- Side wall of a drone's battery bay, 238 mm long and 143 mm high. It carries the bay's floor and one side of its end door.
- Datum: centre of the outer face, X towards the door, Y up.
- Floor below and frame above: M4 screws at X ±73, 12 mm inside the outer face, driven from outside the bay.
- End wall: its flange covers the last 32 mm at -X, with M3 nuts at X -94, Y -63.5 and 35.5.
- Door: its flange covers the last 20 mm at +X. It turns on a 4 mm shoulder screw at X 108.5, Y -59. A spring plunger with an 8.2 mm shank locks it at X 107, Y 60.
- Load: half of 24 kg hangs from this wall, 210 N in a full-thrust climb.
- Air must reach the batteries. Rain.
- 300 a year.

The wall hangs from screws above and carries a floor below, so it needs a flange at each edge. That makes it a channel, laser cut and bent from 1.5 mm sheet. 5052 takes the bends without cracking and resists weather.

The flanges reach 20 mm in and have 5.4 mm holes for clinched M4 nuts, so the screws need no spanner inside the bay. They stop 80 mm either side of the middle, before the end wall's flange begins at 87 mm. Relief cuts at their ends keep the bends from tearing.

Rows of upright slots, 12 mm wide, let air through and save mass. They are staggered, and 15 mm of metal stays between neighbouring columns to carry the hanging load. The slots keep clear of the pivot hole (4.2 mm), the plunger hole (8.3 mm) and the two 3.4 mm end-wall holes.

The model, in FreeCAD:

```python
"""Latch wall."""

import FreeCAD as App
import Part
from FreeCAD import Vector

CLEAR = {2: 2.4, 3: 3.4, 4: 4.5, 5: 5.5, 6: 6.6}
KEY_HOLE = {3: 3.2, 4: 4.2}  # for a pin, or a screw's tip that serves as one
CLINCH = {3: (4.2, 6.3, 1.5), 4: (5.4, 7.9, 2.0)}  # self-clinching nuts: hole, body, height
TUB_Z = 448
BAY_X = 90
BAY_Y = 119
BAY_Z = 305
WALL_T = 1.5
BAY_FLANGE, BAY_FLANGE_Y, HANGER = 20, 80, (78, 73)
END_SCREW_Y = 94
END_SCREW_Z = (313, 412)
SLOT_W = 12
SIDE_SLOT_PITCH = 27
DOOR_PIVOT = (108.5, 317.5)
DOOR_LATCH = (107, 436.5)
SHOULDER_D = 4
LATCH_HOLE = 8.3


def rounded_block(length, width, height, radius, z):
    """A block centred on the z axis, with its two lower edges along x rounded."""
    block = Part.makeBox(length, width, height, Vector(-length / 2, -width / 2, z))
    edges = [e for e in block.Edges if e.BoundBox.XLength > length / 2 and abs(e.CenterOfMass.z - z) < 0.01]
    return block.makeFillet(radius, edges)


def channel(width, flange, length):
    """A bent channel along x: its back lies on z = 0, its flanges point to +z."""
    outside = rounded_block(length, width, flange, 2 * WALL_T, 0)
    inside = rounded_block(length, width - 2 * WALL_T, flange, WALL_T, WALL_T)
    return outside.cut(inside)


def slot(x, y, length):
    """A slot along y, given by its centre and overall length."""
    r = SLOT_W / 2
    low, high = y - length / 2 + r, y + length / 2 - r
    wire = Part.Wire([
        Part.LineSegment(Vector(x + r, low, 0), Vector(x + r, high, 0)).toShape(),
        Part.Arc(Vector(x + r, high, 0), Vector(x, high + r, 0), Vector(x - r, high, 0)).toShape(),
        Part.LineSegment(Vector(x - r, high, 0), Vector(x - r, low, 0)).toShape(),
        Part.Arc(Vector(x - r, low, 0), Vector(x, low - r, 0), Vector(x + r, low, 0)).toShape(),
    ])
    return Part.Face(wire).extrude(Vector(0, 0, WALL_T))


def hole(x, y, d):
    return Part.makeCylinder(d / 2, WALL_T, Vector(x, y, 0))


BAY_H, BAY_MID = TUB_Z - BAY_Z, (TUB_Z + BAY_Z) / 2
RELIEF = (2, 2 * WALL_T + 1)


def side_wall_openings(hand):
    """x along the bay, y from half height. The door is at x = -hand; its latch is in the wall of hand -1."""
    openings = [slot(i * SIDE_SLOT_PITCH, y, 47) for i in (-3, -1, 1, 3) for y in (-31, 31)]
    openings += [slot(i * SIDE_SLOT_PITCH, 0, 60) for i in (-2, 0, 2)]
    openings += [hole(hand * END_SCREW_Y, z - BAY_MID, CLEAR[3]) for z in END_SCREW_Z]
    openings.append(hole(-hand * DOOR_PIVOT[0], DOOR_PIVOT[1] - BAY_MID, KEY_HOLE[SHOULDER_D]))
    if hand < 0:
        openings.append(hole(DOOR_LATCH[0], DOOR_LATCH[1] - BAY_MID, LATCH_HOLE))
    return openings


hand = -1

plate = Part.makeBox(2 * BAY_Y, BAY_H, WALL_T, Vector(-BAY_Y, -BAY_H / 2, 0))
relief_x = BAY_FLANGE_Y + RELIEF[0]
for y in (-BAY_H / 2, BAY_H / 2):
    plate = plate.cut(Part.makeBox(2 * relief_x, 2 * RELIEF[1], WALL_T, Vector(-relief_x, y - RELIEF[1], 0)))

part = channel(BAY_H, BAY_FLANGE, 2 * BAY_FLANGE_Y).fuse(plate).removeSplitter()
part = part.cut(side_wall_openings(hand))
for x in (-HANGER[1], HANGER[1]):
    at = Vector(x, -BAY_H / 2, BAY_X - HANGER[0])
    part = part.cut(Part.makeCylinder(CLINCH[4][0] / 2, BAY_H, at, Vector(0, 1, 0)))

result = part.removeSplitter()
Part.show(result)
```
